What it does: keeps the last bearing of a robot's wrist in its housing and carries the seal in front of it.

- Datum: the housing's front face, which is 120 mm across, aluminium, with a 96 mm bearing seat.
- Bearing: 80 × 96 × 8 mm. Its outer ring ends 2 mm below the face and must be held without play. The inner ring, up to 85.6 mm across, turns.
- Seal: 85 × 95 × 4 mm, its front at 6 mm.
- The tool flange, 110 mm across, turns from 7 mm outward.
- Tilting moment from the payload: 24 N m at rest, double when the arm brakes.
- Wiped with solvent. 300 a year.

Only 7 mm lie between the housing and the turning flange, so this is a thin ring. I turn it from hollow 6061-T6 bar, 120 mm across to match the housing, with its front at 6 mm.

A 2.2 mm spigot reaches into the seat and presses on the bearing. Its 91 mm bore keeps it on the outer ring and off the turning one. The spigot is 0.2 mm longer than the gap it fills, so it lands first and the screws clamp the bearing itself. From about 1 kN a screw the thin flange tips until its rim touches the housing too, and the bearing then gets only half of what is added: at 3 kN a screw, it still has 2 kN from each. If the flange landed first, the bearing would keep its play.

Six M4 screws sit on a 107 mm circle, between the seal's pocket and the rim. They are countersunk, because the tool flange passes 1 mm in front of them. With 48 N m of tilt the worst one sees 4 × 48 / (6 × 0.107) = 300 N, far below its preload. The seal's pocket is 95 mm across and 4 mm deep.

The part in OpenSCAD (millimetres):

```openscad
// Tool retainer. z runs outward, and the housing's front face is at z = 38.

$fn = 96;

EDGE = 0.5;  // lead-in on turned edges
NIP = 0.2;  // a retainer's flange stands off its housing by this before its screws are tightened, so that they clamp the bearing's outer ring
SCREW = 4;
CLEARANCE = 4.5;
MIDDLE_RING = 80;
RING_WIDTH = 8;
INNER_SEAT = 28;
BEND_R = 60;
BEND_FACE = 38;
BEND_CIRCLE = 107;
FLANGE_FACE = 56.5;
FLANGE_THREAD = 11.5;

MIDDLE_OD = MIDDLE_RING + 2 * RING_WIDTH;
FLANGE_BACK = FLANGE_FACE - FLANGE_THREAD;
FLANGE_LAND = MIDDLE_RING + 5;

back = INNER_SEAT + RING_WIDTH;
flange = BEND_FACE + NIP;
step = FLANGE_BACK - 5;
front = FLANGE_BACK - 1;

spigot_r = (MIDDLE_OD - 0.04) / 2;
bore_r = (MIDDLE_RING + 11) / 2;
recess_r = (FLANGE_LAND + 10) / 2;

// The closed half section, with its square outer corners broken.
module section() {
    polygon([
        [spigot_r - EDGE, back], [spigot_r, back + EDGE],
        [spigot_r, flange],
        [BEND_R - EDGE, flange], [BEND_R, flange + EDGE],
        [BEND_R, front - EDGE], [BEND_R - EDGE, front],
        [recess_r + EDGE, front], [recess_r, front - EDGE],
        [recess_r, step],
        [bore_r + EDGE, step], [bore_r, step - EDGE],
        [bore_r, back + EDGE], [bore_r + EDGE, back]
    ]);
}

// A through hole for a countersunk screw, down from z = 0.
module countersunk(size, clearance, depth) {
    r = clearance / 2;
    head = 2.24 * size + 0.1;
    rotate_extrude()
        polygon([
            [0, 1], [head / 2 + 1, 1], [r, r - head / 2],
            [r, -depth], [0, -depth]
        ]);
}

difference() {
    rotate_extrude($fn = 360) section();

    for (k = [0 : 5])
        rotate([0, 0, 30 + 60 * k])
            translate([BEND_CIRCLE / 2, 0, front])
                countersunk(SCREW, CLEARANCE, front - BEND_FACE);
}
```
